Joins a standard motor to a worm gearbox and closes the oil space. Datum: the gearbox's joint face, y = 0, motor at +y.

- Gearbox: 62 mm bore; a bearing's outer ring, with a 50 x 62 shim on it, ends at y = −7.5 and must be held there. Four M6 threads, 14 deep, on a 74 circle at 0, 90, 180 and 270°.
- Worm: 35 mm journal running through, with a 35 x 52 x 7 lip seal.
- Motor: IEC 80 B14 face at y = 23, 120 across, spigot 80 x 3, four M6 threads 12 deep on a 100 circle at 45°.
- The gearbox's rims stand at y = −7.5 behind the upper two motor threads.
- The motor must come off without loss of oil.
- Loads: 2.5 kN of thrust from the bearing toward the motor; the motor's weight, about 10 kg.
- Hosed daily. 20,000 a year.

This is a die casting in aluminium A380, turned from both sides, drilled and painted.

- A 62 mm pilot reaches 7.5 mm into the gearbox and backs the bearing through its shim. An O-ring in the pilot, squeezed 20 %, keeps oil in.
- The lip seal sits in this part, not in the motor, so the oil stays when the motor is removed.
- Four M6 screws hold the flange to the gearbox; each sees 2,500 / 4 = 625 N of thrust. Their heads sit in counterbores below the motor's face.
- The motor bolts enter from behind. Only 17 mm is free between lug and rim, less than an M6 x 25 bolt, so the 7.6 mm slots are open at the edge and the bolts slide in sideways.
- The plate is 7 mm thick, and 13.5 mm at these lugs. Ribs and pockets avoid thick lumps.
- Two edge notches let a lever part the motor from the flange.

The part in FreeCAD (millimetres):

```python
"""Motor flange."""

import FreeCAD as App
import Part
from FreeCAD import Vector
from math import radians, sin, tan

STOCK, DRAFT = 0.5, 1.5  # machining stock and draft of the die castings
B6007_D, B6007_W = 62, 14
INPUT_SEAL_D = 52
INPUT_SHIM_W = 0.5
F7 = 0.03
BOSS_R = 6.5
INPUT_Y = 72
INPUT_R = 35.5
FLANGE_SCREW_R = 37
INPUT_BEARING_Y = 50
MOTOR_Y, B14_R, B14_SPIGOT_R, B14_SPIGOT_H, B14_PCD = 95, 60, 40, 3, 100
FLANGE_L, FLANGE_PLATE, FLANGE_LUG, FLANGE_SEAT, BOLT_SLOT = MOTOR_Y - INPUT_Y, 7, 9.5, 8, 7.6
FLANGE_PILOT, FLANGE_CORD = INPUT_Y - INPUT_BEARING_Y - B6007_W - INPUT_SHIM_W, 2

ORIGIN, AXIS = Vector(0, 0, 0), Vector(0, 1, 0)


def turned(points):
    """The section (radius, station) revolved about Y; a third number rounds that corner."""
    corners = [Vector(p[0], p[1], 0) for p in points]
    joints = []
    for i, p in enumerate(points):
        corner = corners[i]
        if len(p) > 2:
            before = (corners[i - 1] - corner).normalize()
            after = (corners[(i + 1) % len(corners)] - corner).normalize()
            half = before.getAngle(after) / 2
            middle = (before + after).normalize()
            joints.append((corner + before * (p[2] / tan(half)),
                           corner + middle * (p[2] / sin(half) - p[2]),
                           corner + after * (p[2] / tan(half))))
        else:
            joints.append((corner,))
    edges = []
    for i, joint in enumerate(joints):
        edges.append(Part.LineSegment(joints[i - 1][-1], joint[0]).toShape())
        if len(joint) > 1:
            edges.append(Part.Arc(*joint).toShape())
    return Part.Face(Part.Wire(edges)).revolve(ORIGIN, AXIS, 360)


def block(x, top, length, width, height, crown=0.0, edge=1.2):
    """A drafted block facing -Y with its top at `top`; crown rounds its two long edges."""
    grow = height * tan(radians(DRAFT))
    base = top + height
    body = Part.makeWedge(
        x - length / 2, top, -width / 2, -width / 2 - grow, x - length / 2 - grow,
        x + length / 2, base, width / 2, width / 2 + grow, x + length / 2 + grow)
    if crown:
        body = body.makeFillet(crown, [
            e for e in body.Edges
            if abs(e.CenterOfMass.x - x) < 0.01 and abs(e.CenterOfMass.y - top) < 0.01])
    return body.makeFillet(edge, [
        e for e in body.Edges
        if abs(e.CenterOfMass.x - x) > length / 4 and e.CenterOfMass.y < base - 0.1])


def room(contour, toward=0):
    """What lies between a turned contour and the radius `toward`."""
    return turned([*contour, (toward, contour[-1][1]), (toward, contour[0][1])])


def groove(root, start, width):
    return room([(root, start), (root, start + width)], root + 4)


def four(part, start=0):
    """Four copies of a part around Y."""
    return [part.rotated(ORIGIN, AXIS, start + 90 * k) for k in range(4)]


FLANGE_PILOT_SIDE = [(B6007_D / 2 - 0.7, -FLANGE_PILOT), (B6007_D / 2 - 0.02, 1.5 - FLANGE_PILOT), (B6007_D / 2 - 0.02, 0)]
FLANGE_BORE = [(B14_SPIGOT_R + 0.5, FLANGE_L), (B14_SPIGOT_R + F7 / 2, FLANGE_L - 0.5),
               (B14_SPIGOT_R + F7 / 2, FLANGE_L - B14_SPIGOT_H - 0.5), (INPUT_SEAL_D / 2 + 3, FLANGE_L - B14_SPIGOT_H - 0.5)]
SEAL_BORE = [(INPUT_SEAL_D / 2 + 1, 7), (INPUT_SEAL_D / 2, 5), (INPUT_SEAL_D / 2, -FLANGE_PILOT - 1)]
FLANGE_GROOVE = (B6007_D / 2 - 0.8 * FLANGE_CORD, 3 - FLANGE_PILOT, 2.65)


def bolt_slot(bottom, top):
    """A drafted slot along X, round at the bolt circle and open outwards."""
    x, r = B14_PCD / 2, BOLT_SLOT / 2
    narrow = (top - bottom) * tan(radians(DRAFT))
    half = Part.Face(Part.makePolygon([
        Vector(x, bottom, 0), Vector(x, bottom, -r), Vector(x, top, narrow - r),
        Vector(x, top, 0), Vector(x, bottom, 0)]))
    end = half.revolve(Vector(x, 0, 0), AXIS, 180)
    run = Part.makeWedge(x, bottom, -r, narrow - r, x, x + 16, top, r, r - narrow, x + 16)
    return end.fuse(run)


def flange_casting():
    back, face, seal = FLANGE_L - FLANGE_PLATE, FLANGE_L + STOCK, INPUT_SEAL_D / 2
    hub = turned([(0, -FLANGE_PILOT - STOCK), (B6007_D / 2 + 0.3, -FLANGE_PILOT - STOCK), (B6007_D / 2 + STOCK, -STOCK),
                  (INPUT_R - 0.5, -STOCK), (INPUT_R, back, 2), (45, back), (45, back + 2), (0, back + 2)])
    # the seams of plate and bosses lie where the slots and the hub swallow them
    plate = turned([(0, back), (B14_R - 1, back, 1.5), (B14_R - 0.7, face), (0, face)]).rotated(ORIGIN, AXIS, 45)
    boss = turned([(0, -STOCK), (BOSS_R + 0.3, -STOCK), (BOSS_R + 0.5, FLANGE_SEAT - 2.5),
                   (8.6, FLANGE_SEAT - 2.4, 1.2), (8.9, back - 1.5, 2), (10.5, back + 0.2), (0, back + 0.2)])
    boss = boss.rotated(ORIGIN, AXIS, 180)
    flange = hub.fuse(plate).removeSplitter()
    flange = flange.multiFuse(four(boss.translated(Vector(FLANGE_SCREW_R, 0, 0))))
    flange = flange.multiFuse(four(block(48, back - 2, 9, 2.5, 3, edge=1)))
    flange = flange.multiFuse(four(block(45, FLANGE_LUG, 24.5, 15, 8.5, 1.2), 45))
    flange = flange.removeSplitter()
    # open slots for the motor bolts
    slots = four(bolt_slot(FLANGE_LUG, face), 45)
    cavity = room([(seal - 0.65, -FLANGE_PILOT - STOCK), (seal - 0.3, 5.5), (seal + 3.3, 6.5, 1.5), (seal + 3.8, back + 4)])
    # tapered cast pockets
    floor, r, depth = FLANGE_L - B14_SPIGOT_H, 5.5 / 2, 9
    pocket = turned([(0, floor + STOCK + 0.1), (r, floor + STOCK + 0.1),
                     (r - depth * tan(radians(2)), floor - depth), (0, floor - depth)])
    return flange.cut(slots).cut(cavity).cut(four(pocket.translated(Vector(36.5, 0, 0)), 45))


flange = (
    flange_casting()
    .cut(room([(20, -FLANGE_PILOT - 1), (20, -FLANGE_PILOT), *FLANGE_PILOT_SIDE], 50))
    .cut(groove(*FLANGE_GROOVE))
    .cut(room([(70, FLANGE_L + 1), (70, FLANGE_L), *FLANGE_BORE]))
    .cut(room(SEAL_BORE))
)

screw_hole = Part.makeCylinder(6.6 / 2, FLANGE_L + 1, Vector(FLANGE_SCREW_R, -1, 0), AXIS)
screw_head = Part.makeCylinder(11 / 2, FLANGE_L - FLANGE_SEAT, Vector(FLANGE_SCREW_R, FLANGE_SEAT, 0), AXIS)
flange = flange.cut(four(screw_hole)).cut(four(screw_head))

for x in (-B14_R - 2, B14_R + 2):
    # to lever the motor off
    flange = flange.cut(Part.makeCylinder(10 / 2, 2, Vector(x, FLANGE_L - 2, 0), AXIS))

result = flange.removeSplitter()
Part.show(result)
```
